One lining board on the outside of a sauna's right wall has to let the control keypad's lead into the wall. This is that board, 300 a year.

Take the corner post's back face as zero, and the seam with the board below as the base line. The window opening starts at 166 mm, and its surround laps the boards by 14 mm. The next seam is 83 mm up. Neighbouring boards are 12 mm thick. The one below offers a tongue 3.6 mm thick that reaches 6 mm past the seam, and the one above has a groove 4.4 mm wide and 7 mm deep.

The wall's uprights lie behind the board up to 46 mm and from 66 mm on. The lead rises between them, centred at 52 mm, and its plug needs a 14 mm hole. The keypad, 100 x 140 mm, is centred at 79 mm along and 41.5 mm up, with its screws in the boards above and below. Expect warmth, and swelling across the grain.

I make this from cedar on the moulder, to the same tongue-and-groove section as its neighbours, and cut it to 166 mm so that the window surround hides its end.

The body is 82 mm wide in an 83 mm pitch. That leaves a 1 mm gap at the face, and the tongue has 1 mm left at the bottom of its groove, so the board can swell without pushing the row apart. The groove is 4.4 mm wide and leaves lips of 3.8 mm. Small 1 mm chamfers turn the gap into a deliberate V.

The lead's hole is 14 mm, routed right through at 54 mm from the post and at mid-height. Centred on the lead, at 52 mm, it would span 45 to 59 mm, and the upright that ends at 46 mm would cover 1 mm of it and leave the plug only 13 mm. At 54 mm it spans 47 to 61 mm and clears both uprights; the lead easily bends the 2 mm back. The keypad covers 29 to 129 mm, so the hole's edge is never seen and needs no trim. Brads go through the root of the tongue into the uprights, where the next board covers them.

CAD program (CadQuery, mm):

```python
"""Keypad board."""

import cadquery as cq

POST_D = 56
BOARD_T = 12
PITCH = 83
VEE = 1
SWELL, TONGUE, GROOVE = 1, (6, 3.6), (7, 4.4)
WINDOW_Y = 222
FRONT_STILE = 90
FRONT_TONGUE = 44
FRAME_FRONT = POST_D - FRONT_TONGUE
LEAD_WAY = 12
CABLE_HOLE = 14
KEYPAD_LEAD = FRAME_FRONT + FRONT_STILE + LEAD_WAY / 2
LEAD_BEND = 2  # the hole lies so far behind the lead, to clear the front stile
MIN = (False, False, True)


def make_board(length, cover=PITCH):
    tongue = cq.Workplane("XY").box(length, cover + TONGUE[0], TONGUE[1], centered=MIN)
    groove = cq.Workplane("XY").box(length, *GROOVE, centered=MIN)
    return (
        cq.Workplane("XY")
        .box(length, cover - SWELL, BOARD_T, centered=MIN)
        .edges("|X")
        .chamfer(VEE)
        .union(tongue)
        .cut(groove)
    )


def make_short_board():
    return make_board(WINDOW_Y - POST_D)


result = (
    make_short_board()
    .faces(">Z")
    .workplane(origin=(KEYPAD_LEAD + LEAD_BEND - POST_D, PITCH / 2, 0))
    .hole(CABLE_HOLE)
)
```
